Design the inboard half of the skin of a drone's starboard boom, including half its fin. Datum: y aft from the nose tip, z up from the axis.

The outside is an oval 126 × 152 mm from y = 300 to 1,540, narrower toward both ends. The fin rises to z = 377; the skin runs from 186 to 2,176. Frames and lengthwise aluminium bars lie at least 1.1 mm below the outside and are glued to it at 20 °C. The other half meets it on the centre plane.

Leave open:
- motors at 303 and 1,470: 88 mm, with 18 mm lobes over bolts on a 100 mm circle;
- hatches 380–618 and 1,130–1,393, above z = 46;
- the wing seat's rim, 698.4–951.6 above z = 24.4, with bolt pockets 29.2 mm long at 778 and 915, down to 13.4;
- servo cover, 2,092–2,162 by z 82–180.

The bars take bending; the skin takes shear and torsion. Motor air and rain must leave through the belly. Skin temperature: −20 to 65 °C. Sixty a year.

Seen from the centre plane, boom and fin only get narrower outward, so this half has no undercut. I form it in one piece from ABS sheet over a simple tool, to a wall of 1 mm, then trim the openings and paint it. An 8 mm radius leads the boom into the fin's nose.

Cold is the case that shapes the holes. ABS shrinks about 67 × 10⁻⁶ per degree more than the aluminium it is glued to. Over 40 degrees, with a modulus of 2,200 MPa, that pulls up to 6 MPa along the skin. A round vent would triple it at its edge. I make the vent under each motor a long oval, 15 × 44 mm, lying along the pull. With flanks of 75 mm radius its factor is about 1 + 2√(7.5 / 75) = 1.6, so roughly 10 MPa.

Five round 5 mm holes beside the keel drain the bays; their edges may see the full 18 MPa, which a cold test must check. So may the edges of the motor openings, which are round too. Their lobes, and the corners of the hatches, the wing seat and the servo cover, are tight for the size of the opening and may see more; the same test must cover them all. The edge stops 0.08 mm short of the centre plane, which leaves the glue line between the halves.

CAD program (build123d, mm):

```python
"""Starboard inner shell."""

import math
from functools import cache
from build123d import *

LENGTH = 2300
HALF_WIDTH, HALF_HEIGHT, FULLNESS = 63, 76, 2.5  # the section is a full oval
NOSE_LENGTH, NOSE_PLAN, NOSE_SIDE = 300, 2.75, 3.4  # powers of the nose's outline in plan and from the side
TAPER_START, TAPER_END, TAPER_EASE = 1540, 2172, 150
TAIL_HALF_WIDTH, TAIL_KEEL = 12, 26
SKIN = 1.0
GLUE = 0.1
BOND = 0.2  # the glue line round a rigid piece, which takes up the scatter of forming and sintering
PARTING = 0.08  # half the glue line between two half shells
CAP_SEAM = 186
ROUTER_R = 5.5
DRAINS = (330, 620, 740, 1150, 1500)
DRAIN_X = 14
DRAIN_D = 5
FRONT_MOTOR, REAR_MOTOR = 303, 1470
OPENING_D, LOBE_D, LOBE_R = 88, 18, 50
VENT_X, VENT_WIDTH, VENT_FLANK = 26, 15, 75  # one under each motor in each half lets the cooling air out; a long oval, which the pull of the cold skin passes easily
FRONT_HATCH, REAR_HATCH = (380, 618), (1130, 1393)
HATCH_SILL = 46
HATCH_CORNER = 22
SADDLE, SADDLE_FLOOR, SADDLE_BLEND = (700, 950), 26, 12
POCKETS = (778, 915)
POCKET_LENGTH = 26
POCKET_FLOOR = 15
SADDLE_WALL = 1.6
FIN_KNEE, FIN_TOP, SKID_DEPTH, FIN_BLEND = 10, 377, 85, 8
FIN_ROOT = (1992, LENGTH, 37)
FIN_HEAD = (2065, 2252, 24)
SKID_RAKE, SKID_HEEL, TRAILING_EDGE = 190, 30, 2.4
SHELL_END = 2176  # the tail skid behind it and the fin tip are pieces of their own
COVER_Y = (2092, 2162)
COVER_Z = (82, 180)
COVER_CORNER = 6


def boom_size(y):
    """Half width, crown and keel of the boom's outside at station y."""
    if y < NOSE_LENGTH:
        rest = 1 - y / NOSE_LENGTH
        height = HALF_HEIGHT * math.sqrt(1 - rest ** NOSE_SIDE)
        return HALF_WIDTH * math.sqrt(1 - rest ** NOSE_PLAN), height, height
    run = lambda at: math.hypot(max(at - TAPER_START, 0), TAPER_EASE) - TAPER_EASE
    share = run(y) / run(TAPER_END)
    return HALF_WIDTH - (HALF_WIDTH - TAIL_HALF_WIDTH) * share, HALF_HEIGHT, HALF_HEIGHT - (HALF_HEIGHT - TAIL_KEEL) * share


def station(y):
    """The plane across the boom at y; its normal points forward."""
    return Plane((0, y, 0), x_dir=(1, 0, 0), z_dir=(0, -1, 0))


def oval(half, crown, keel, count=32):
    points = []
    for k in range(count):
        turn = math.radians(225 + 360 * k / count)
        c, s = math.cos(turn), math.sin(turn)
        reach = (abs(c) ** FULLNESS + abs(s) ** FULLNESS) ** (-1 / FULLNESS)
        points.append((half * c * reach, (crown if s > 0 else keel) * s * reach))
    return Face(Wire([Edge.make_spline(points, periodic=True, parameters=list(range(count + 1)))]))


def boom_section(y, inset=0.0):
    return oval(*(size - inset for size in boom_size(y)))


def boom_body(start, end, inset=0.0, step=45):
    count = max(round((end - start) / step), 2)
    stations = [start + (end - start) * k / count for k in range(count + 1)]
    with BuildPart() as part:
        loft([station(y) * boom_section(y, inset) for y in stations])
    return part.part


def barrel(start, end, inset=0.0):
    """A length of the boom's parallel part."""
    with BuildPart() as part:
        extrude(station(start) * boom_section(NOSE_LENGTH, inset), end - start, dir=(0, 1, 0))
    return part.part


def fin_size(z):
    """Leading edge, trailing edge and thickness of the fin at height z; below the knee it closes into the skid."""
    if z >= FIN_KNEE:
        share = (z - FIN_KNEE) / (FIN_TOP - FIN_KNEE)
        return tuple(a + (b - a) * share for a, b in zip(FIN_ROOT, FIN_HEAD))
    full = math.sqrt(1 - ((FIN_KNEE - z) / (FIN_KNEE + SKID_DEPTH)) ** 2)
    return FIN_ROOT[0] + SKID_RAKE * (1 - full), FIN_ROOT[1] - SKID_HEEL * (1 - full), FIN_ROOT[2] * full


def foil_x(y, lead, trail, thick, inset=0.0):
    def half(at):
        u = (at - lead) / (trail - lead)
        return 5 * thick * (0.2969 * math.sqrt(u) - 0.126 * u - 0.3516 * u ** 2 + 0.2843 * u ** 3 - 0.1036 * u ** 4) + u * TRAILING_EDGE / 2
    return half(y) - inset * math.hypot(1, (half(y + 0.01) - half(y - 0.01)) / 0.02)


def foil(lead, trail, thick, inset=0.0, count=12):
    radius = 1.1 * thick ** 2 / (trail - lead)
    nose, tail = lead + inset * max(1, inset / radius), trail - 12 * inset
    ys = [nose + (tail - nose) * (1 - math.cos(math.pi / 2 * k / count)) for k in range(1, count + 1)]
    side = [(foil_x(y, lead, trail, thick, inset), y) for y in ys]
    points = [*side[::-1], (0, nose), *((-x, y) for x, y in side)]
    return Face(Wire([Edge.make_spline(points, parameters=list(range(len(points)))), Edge.make_line(points[-1], points[0])]))


def fin_body(low, high, inset=0.0):
    with BuildPart() as part:
        loft([Plane.XY.offset(z) * foil(*fin_size(z), inset) for z in (low, high)], ruled=True)
    return part.part


def skid_body(inset=0.0, count=12):
    sections = []
    for k in range(count + 1):
        turn = math.radians(80) * k / count
        size = fin_size(FIN_KNEE - (FIN_KNEE + SKID_DEPTH) * math.sin(turn))
        z = FIN_KNEE - (FIN_KNEE + SKID_DEPTH - inset) * math.sin(turn)
        sections.append(Plane.XY.offset(z) * foil(*size, inset))
    with BuildPart() as part:
        loft(sections)
    return part.part


@cache
def hull(inset=0.0, past=0):
    """Boom, fin and skid as one body."""
    with BuildPart() as part:
        add(fin_body(FIN_KNEE, FIN_TOP + past, inset))
        add(skid_body(inset))
        add(boom_body(TAPER_START, TAPER_END - inset, inset))
        fillet(part.edges().sort_by_distance((0, fin_size(HALF_HEIGHT)[0], HALF_HEIGHT))[0], FIN_BLEND + inset)
        add(barrel(NOSE_LENGTH, TAPER_START, inset))
        add(boom_body(CAP_SEAM - past, NOSE_LENGTH, inset, 30))
    return part.part


def block(x=(-200, 200), y=(-100, 2400), z=(-200, 600)):
    """A box between limits, to trim with."""
    return Solid.make_box(x[1] - x[0], y[1] - y[0], z[1] - z[0], Plane((x[0], y[0], z[0])))


def side_window(y, z, corner, grow=0.0):
    with BuildSketch(Plane.YZ) as sketch:
        with Locations((sum(y) / 2, sum(z) / 2)):
            RectangleRounded(y[1] - y[0] + 2 * grow, z[1] - z[0] + 2 * grow, corner + grow)
    return sketch.sketch


def hatch_outline(hatch, grow=0.0):
    return side_window(hatch, (HATCH_SILL, 2 * HALF_HEIGHT), HATCH_CORNER, grow)


def cover_outline(grow=0.0):
    return side_window(COVER_Y, COVER_Z, COVER_CORNER, grow)


def saddle_outline(grow=0.0):
    with BuildSketch(Plane.YZ) as sketch:
        with Locations((sum(SADDLE) / 2, SADDLE_FLOOR - grow)):
            Rectangle(SADDLE[1] - SADDLE[0] + 2 * grow, 2 * HALF_HEIGHT, align=(Align.CENTER, Align.MIN))
        for end, radius in ((0, ROUTER_R), (-1, SADDLE_BLEND)):
            fillet(sketch.vertices().group_by(Axis.Y)[0].sort_by(Axis.X)[end], radius + grow)
    return sketch.sketch


def pocket_outline(y, grow=0.0):
    return side_window((y - POCKET_LENGTH / 2, y + POCKET_LENGTH / 2), (POCKET_FLOOR, POCKET_FLOOR + POCKET_LENGTH), ROUTER_R, grow)


def saddle_notch():
    """The walls of the saddle stand through the skin here, and so locate the skeleton in both shells."""
    return [saddle_outline(SADDLE_WALL + BOND), *(pocket_outline(y, SADDLE_WALL + BOND) for y in POCKETS)]


def motor_opening():
    """Round for the motor, with a lobe over each bolt of its cross."""
    with BuildSketch() as sketch:
        Circle(OPENING_D / 2)
        with PolarLocations(LOBE_R / 2, 4, 45):
            SlotCenterToCenter(LOBE_R, LOBE_D)
        fillet([v for v in sketch.vertices() if abs(math.hypot(v.X, v.Y) - OPENING_D / 2) < 0.01 and abs(v.Y) > 1], 3)
    return sketch.sketch


def belly_vent(grow=0.0):
    with BuildSketch() as sketch:
        for s, mode in ((1, Mode.ADD), (-1, Mode.INTERSECT)):
            with Locations((s * (VENT_FLANK - VENT_WIDTH / 2), 0)):
                Circle(VENT_FLANK + grow, mode=mode)
        fillet([v for v in sketch.vertices() if abs(v.Y) > 1], ROUTER_R + grow)
    return sketch.sketch


DOWN = (Align.CENTER, Align.CENTER, Align.MAX)


@cache
def make_port_outer_shell():
    """The half on the +x side, with the fin; all four halves start from it."""
    with BuildPart() as part:
        add(hull())
        add(hull(SKIN, 8), mode=Mode.SUBTRACT)
        add(block(x=(PARTING, 100), y=(0, SHELL_END - GLUE), z=(-100, FIN_TOP - GLUE)), mode=Mode.INTERSECT)
        for outline in (hatch_outline(FRONT_HATCH), hatch_outline(REAR_HATCH), *saddle_notch()):
            extrude(outline, 2 * HALF_WIDTH, both=True, mode=Mode.SUBTRACT)
        for y in (FRONT_MOTOR, REAR_MOTOR):
            extrude(Pos(0, y, 0) * motor_opening(), 2 * HALF_HEIGHT, mode=Mode.SUBTRACT)
            extrude(Pos(VENT_X, y, 0) * belly_vent(), -2 * HALF_HEIGHT, mode=Mode.SUBTRACT)
        with Locations([(DRAIN_X, y, 0) for y in DRAINS]):
            Cylinder(DRAIN_D / 2, 2 * HALF_HEIGHT, align=DOWN, mode=Mode.SUBTRACT)
    return part.part


@cache
def make_starboard_inner_shell():
    with BuildPart() as part:
        add(make_port_outer_shell())
        extrude(cover_outline(), HALF_WIDTH, mode=Mode.SUBTRACT)
    return part.part


result = make_starboard_inner_shell()
```
